Work is clamped to this plate on a CNC rotary table, which lies flat or stands upright among coolant and chips.
- Clamping: a face at least 330 mm across for 14 mm ISO 299 T-slot clamps. A bush in the centre, 40.04 mm outside and 38 mm long, gives a 30 H7 hole.
- Spindle nose, whose flat face is the datum: A2-8 taper, 139.719 mm at the face, 7°7'30" a side, 16 mm high. M16 threads stand every 30° on a 171.4 mm circle; at 0° a 23.8 mm button projects 8 mm instead.
- A fixed V-ring, 263 mm across, wipes the back.
- Room: 60 mm in front of the datum; 201 mm radius, to keep a clamp pocket open.
- Angles are read in degrees against a line on the housing.
- Loads: 5.16 kN lying; 2.05 kN upright; 1,570 N m shocks.
- Face run-out: 0.02 mm.
- 60 a year.

Clamps pull the lips of T-slots upwards in bending, so the plate is ductile iron rather than grey. It is turned from bar and its slots are milled; faces, taper and bore are then ground for run-out.

At 375 mm across it stays clear of the clamp pocket. Of its 60 mm thickness, the slots take 28 and the nose recess 17, which leaves 15 mm between them. The recess is 1 mm deeper than the nose, so the plate seats on taper and face.

Eight M16 screws hold it. A shock puts 1,570/0.0857/8 = 2.3 kN on each, which friction under the clamped face carries. Four slots run to the centre. The four between them start further out, because their 25 mm heads would otherwise cut into the screws' counterbores.

The long slots interrupt the bush's seat, but its lowest 10.5 mm stays fully round. Degree ticks sit on the rim's back edge, next to the housing's line.

The part in CadQuery (millimetres):

```python
"""Faceplate."""

from math import cos, dist, radians, sin
import cadquery as cq


def ring(circle, count, start=0):
    """Places on a bolt circle."""
    return [polar(circle / 2, start + 360 * k / count) for k in range(count)]


def polar(r, angle):
    return r * cos(radians(angle)), r * sin(radians(angle))


CLEAR = {3: 3.4, 5: 5.8, 6: 6.6, 8: 9, 10: 11, 16: 17.5}
HEAD = {6: 11, 8: 14.5, 16: 26}
PLATE_D = 375
PLATE_T = 60
SLOT_W, SLOT_HEAD_W, SLOT_HEAD_H, SLOT_DEPTH, SHORT_SLOT_R = 14, 25, 10, 28, 100
RING_D, RING_W, RING_DEPTH = (80, 140, 200, 260, 320), 1.6, 0.8
TICK_D, TICK_DEPTH, TICK_L = 1.5, 0.2, {1: 4, 5: 5.5, 10: 7}  # degrees apart: length
BUSH_D = 40
BUSH_BORE = 30
BUSH_L = 38
BUSH_Z = PLATE_T - BUSH_L - 0.5
PLATE_SINK = 20
NOSE_D = 139.719
NOSE_H = 16
NOSE_SLOPE = 0.125
NOSE_CIRCLE = 171.4
BUTTON_AT = polar(NOSE_CIRCLE / 2, 0)
PLATE_SCREWS = ring(NOSE_CIRCLE, 4, 30) + ring(NOSE_CIRCLE, 4, 60)
BUTTON_POCKET = (24, 10)


def broken(*corners):
    """A turned outline of (r, z); a third number chamfers that corner."""
    points = []
    for k, (r, z, *size) in enumerate(corners):
        if not size:
            points.append((r, z))
            continue
        for near in (corners[k - 1], corners[(k + 1) % len(corners)]):
            share = size[0] / dist((r, z), near[:2])
            points.append((r + share * (near[0] - r), z + share * (near[1] - z)))
    return points


FACEPLATE = broken(
    (PLATE_D / 2, 0), (PLATE_D / 2, PLATE_T, 1), (BUSH_D / 2, PLATE_T, 0.5), (BUSH_D / 2, BUSH_Z),
    (BUSH_BORE / 2 + 1, BUSH_Z), (BUSH_BORE / 2 + 1, NOSE_H + 1),
    (NOSE_D / 2 - NOSE_SLOPE * (NOSE_H + 1), NOSE_H + 1), (NOSE_D / 2, 0, 1))


def turned(outline):
    return cq.Workplane("XZ").polyline(outline).close().revolve(360, (0, 0), (0, 1))


def drilled(places, d, depth):
    """Holes to cut upwards from the back face."""
    return cq.Workplane("XY").pushPoints(places).circle(d / 2).extrude(depth)


plate = turned(FACEPLATE)

# centring rings
for d in RING_D:
    plate = plate.cut(turned([
        (d / 2 - RING_W / 2, PLATE_T), (d / 2, PLATE_T - RING_DEPTH), (d / 2 + RING_W / 2, PLATE_T)]))

for width, height in ((SLOT_W, SLOT_DEPTH), (SLOT_HEAD_W, SLOT_HEAD_H)):
    floor = cq.Workplane("XY", origin=(0, 0, PLATE_T - SLOT_DEPTH))
    plate = (
        plate
        .cut(floor.rect(2 * PLATE_D, width).extrude(height))
        .cut(floor.rect(width, 2 * PLATE_D).extrude(height))
        .cut(
            floor.polarArray(PLATE_D / 2, 45, 360, 4)
            .slot2D(PLATE_D - 2 * SHORT_SLOT_R + width, width)
            .extrude(height)
        )
    )

plate = (
    plate.copyWorkplane(cq.Workplane("XY", origin=(0, 0, PLATE_T)))
    .pushPoints(PLATE_SCREWS)
    .cboreHole(CLEAR[16], HEAD[16], PLATE_SINK)
)
plate = plate.cut(drilled([BUTTON_AT], *BUTTON_POCKET))

for step, length in TICK_L.items():
    angles = [a for a in range(360) if step == max(s for s in TICK_L if a % s == 0)]
    places = [polar((PLATE_D + TICK_D) / 2 - TICK_DEPTH, a) for a in angles]
    plate = plate.cut(drilled(places, TICK_D, length))

result = plate
```
